Twelve of these are needed a year to join a rising pump dome to the levers of a swimming robot, submerged in zinc bromide solution. With the lower pin's axis as datum, the upper pin is parallel and 49 mm above; both are 2 mm titanium pins, fixed in this part and turning in eyes 5 mm wide and 3 mm in radius. The lower eye belongs to a lever arm 6 mm deep that leaves sideways and swings from 39° above level to 39° below it; the upper hangs with its axis 4 mm under a flat flange and turns about 4°. The part passes between cheeks 11.4 mm apart and carries 3.8 N in pull and push, 50 times a minute.

The load is small, so room and pin fixing decide the shape. The part is a strip 10 mm wide and 2.4 mm thick with a fork at each end. It leaves 0.7 mm to each cheek. It is printed lying in resin, so the pull runs along the layers.

- The fork gaps are 5.4 mm, 0.2 mm clear on each side of an eye.
- At its steepest the lever arm rises 3 / cos 39° + 1.2 × tan 39° = 4.8 mm beside the strip. The lower slot is therefore 7 mm deep. At the top 4.5 mm clears the 3 mm eye.
- The fork ends have a radius of 2.8 mm, which clears the flange by 1.2 mm.
- Two prongs of 2.3 × 2.4 mm carry 3.8 / 11 = 0.35 MPa. Even taken as prongs over the full length, they buckle only above 40 N at a modulus of 2 GPa.
- Each 2.1 mm pin hole ends at a stop with a small drain hole, so the pin goes in to a set depth and is glued there.

The part in build123d (millimetres):

```python
"""Link. A strip with a fork at each end; the lower pin lies on the origin."""

from build123d import *

PIN_FIT = 0.1
PIN_STOP = 0.7  # each pin goes in dry against a stop in the far cheek, and a drop of epoxy then closes the near one
LINK = 49
LEVER_W, JOINT_W, SIDE_PLAY, EYE_R, PIN_D = 5, 10, 0.2, 3, 2


def turned(points):
    """A half section (r, z) revolved about Z."""
    with BuildPart() as part:
        with BuildSketch(Plane.XZ):
            with BuildLine():
                Polyline(points, close=True)
            make_face()
        revolve(axis=Axis.Z)
    return part.part


def pin_seat(d, width, lead=0.3):
    """A pin hole along z with a lead-in at -z, and at +z a stop with a small hole to drain it and push the pin out."""
    r, h = d / 2, width / 2
    return turned([(0, -h), (r + lead, -h), (r, lead - h), (r, h - PIN_STOP), (r / 2, h - PIN_STOP), (r / 2, h), (0, h)])


with BuildPart() as link:
    with BuildSketch(Plane.XZ):
        with Locations((0, LINK / 2)):
            Rectangle(2.4, LINK)
        with Locations((0, 0), (0, LINK)):
            Circle(EYE_R - 0.2)
    extrude(amount=JOINT_W / 2, both=True)
    for z, depth in ((0, 7), (LINK, 4.5)):
        with Locations((0, 0, z)):
            Box(10, LEVER_W + 2 * SIDE_PLAY, 2 * depth, mode=Mode.SUBTRACT)
        add(Pos(0, 0, z) * Rot(90, 0, 0) * pin_seat(PIN_D + PIN_FIT, JOINT_W), mode=Mode.SUBTRACT)

result = link.part
```
